- Leads outside sound to four microphones in a robot's head, and keeps out the noise inside it.
- Datum: the neck's axis, and the lowest outside point of the chin shell.
- The chin is a shallow bowl. Its inner face is 3 mm above the datum at 60 mm radius, and 6 mm at 105 mm.
- It has four 4 mm ports in a row 80 mm ahead of the axis, at ±17.5 and ±52.5 mm.
- The microphone board faces down, its underside 18 mm above the datum, with one microphone over each port. It has its own gasket, and a 2 mm foot with screw holes at ±65 mm.
- The board weighs 30 g. Damp air comes up the ports.
- 150 a year.

The part fills the space between a curved bowl and a flat board, so its two faces have nothing in common. Sintered nylon makes that shape without a tool.

It is a solid bar, 141 x 16 mm. The top is flat at 18 mm, where the board's gasket seals. The underside copies the chin's inner face with 0.12 mm left for adhesive, so it beds down all over and no sound creeps from port to port. The height comes out between 10 and 15 mm.

Four straight 4 mm holes carry on the chin's ports. Each microphone hears its own port rather than the servo in the head.

At ±65 mm are two blind 2.3 mm holes, 9 mm deep, for 2.9 x 9.5 tapping screws. With the board's 2 mm foot the screws go 7.5 mm in. The holes stop above the bond, so they open no path to the outside.

CAD program (build123d, mm):

```python
"""Sound duct. Bonded into the chin: it leads each port to its microphone and nowhere else."""

import math
from build123d import *

WALL = 3
BOND = 0.12
CHIN_PROFILE = [(60, 1242), (105, 1245), (145, 1254), (176, 1268), (194, 1284), (200, 1298), (201, 1312), (202, 1338)]
CROWN_PROFILE = [(192, 1408), (173, 1436), (158, 1449), (135, 1460), (103, 1468), (58, 1473), (0, 1475)]
PINHOLE_D = 4
MIC_Y, MIC_HOLES, MIC_PITCH, DUCT = -80, (130, 0), 35, (141, 16, 18)
SIDES = (1, -1)  # the robot's left, then its right
CHIN_Z = CHIN_PROFILE[0][1]


def sin(a):
    return math.sin(math.radians(a))


def tan(a):
    return math.tan(math.radians(a))


def grid(pitch, at=(0, 0)):
    """The corners of a rectangular pattern; two points if one pitch is 0."""
    return sorted({(at[0] + i * pitch[0] / 2, at[1] + j * pitch[1] / 2) for i in SIDES for j in SIDES})


def outline(points):
    """A flat face from corners (x, y) or (x, y, radius)."""
    corners, runs = [Vector(*p[:2]) for p in points], []
    for k, p in enumerate(corners):
        radius = points[k][2] if len(points[k]) > 2 else 0
        back, on = (corners[k - 1] - p).normalized(), (corners[(k + 1) % len(corners)] - p).normalized()
        half = back.get_angle(on) / 2
        runs.append([p + back * (radius / tan(half)), p + (back + on).normalized() * (radius / sin(half) - radius), p + on * (radius / tan(half))] if radius else [p])
    edges = []
    for run, following in zip(runs, runs[1:] + runs[:1]):
        edges += [Edge.make_three_point_arc(*run)] if len(run) > 1 else []
        edges += [Edge.make_line(run[-1], following[0])] if (run[-1] - following[0]).length > 1e-6 else []
    face = Face(Wire(edges))
    return face if face.normal_at().Z > 0 else -face


def rods(points, d, z0, z1, mode=Mode.ADD, on=Location()):
    """Adds cylinders along z, at points of a plane."""
    add([on * Solid.make_cylinder(d / 2, z1 - z0, Plane((x, y, z0))) for x, y in points], mode=mode)


def drill(points, d, z0=-500, z1=500, on=Location()):
    rods(points, d, z0, z1, Mode.SUBTRACT, on)


def slab(size, z0, z1, at=(0, 0), mode=Mode.ADD, on=Location()):
    """Adds a block of size (x, y) or (x, y, corner radius), from z0 to z1."""
    corners = [(at[0] + i * size[0] / 2, at[1] + j * size[1] / 2, *size[2:]) for i, j in ((-1, -1), (1, -1), (1, 1), (-1, 1))]
    extrude(on * Pos(0, 0, z0) * outline(corners), z1 - z0, mode=mode)


def head_skin(profile, inset=0, zones=1):
    """A head shell's curve (r, z), inset and revolved in zones. The chin starts level, and the crown ends so."""
    first, last = ((Vector(*b) - Vector(*a)).normalized() for a, b in (profile[:2], profile[-2:]))
    ways = [Vector(1, 0) if profile is CHIN_PROFILE else first, Vector(-1, 0) if profile is CROWN_PROFILE else last]
    curve = Edge.make_spline(profile, ways)
    if inset:
        curve = Edge.make_spline([curve @ (k / 30) + Vector(0, 0, inset).cross(curve % (k / 30)) for k in range(31)], ways)
    corners = [curve @ 1, Vector(0, (curve @ 1).Y), Vector(0, (curve @ 0).Y), curve @ 0]
    edges = [*(curve.trim(k / zones, (k + 1) / zones) for k in range(zones)), *(Edge.make_line(a, b) for a, b in zip(corners, corners[1:]) if (a - b).length > 1e-4)]
    return Rot(0, 0, 90) * Solid.revolve(Plane.XZ * Face(Wire(edges)), 360, Axis.Z)


MIC_PORTS = [((k - 1.5) * MIC_PITCH, MIC_Y) for k in range(4)]
MIC_SCREWS = grid(MIC_HOLES, (0, MIC_Y))

with BuildPart() as duct:
    slab((*DUCT[:2], 3), 0, DUCT[2], (0, MIC_Y))
    add(Pos(0, 0, -CHIN_Z) * head_skin(CHIN_PROFILE, WALL + BOND), mode=Mode.INTERSECT)
    drill(MIC_PORTS, PINHOLE_D)
    drill(MIC_SCREWS, 2.3, DUCT[2] - 9, DUCT[2])

result = duct.part
```
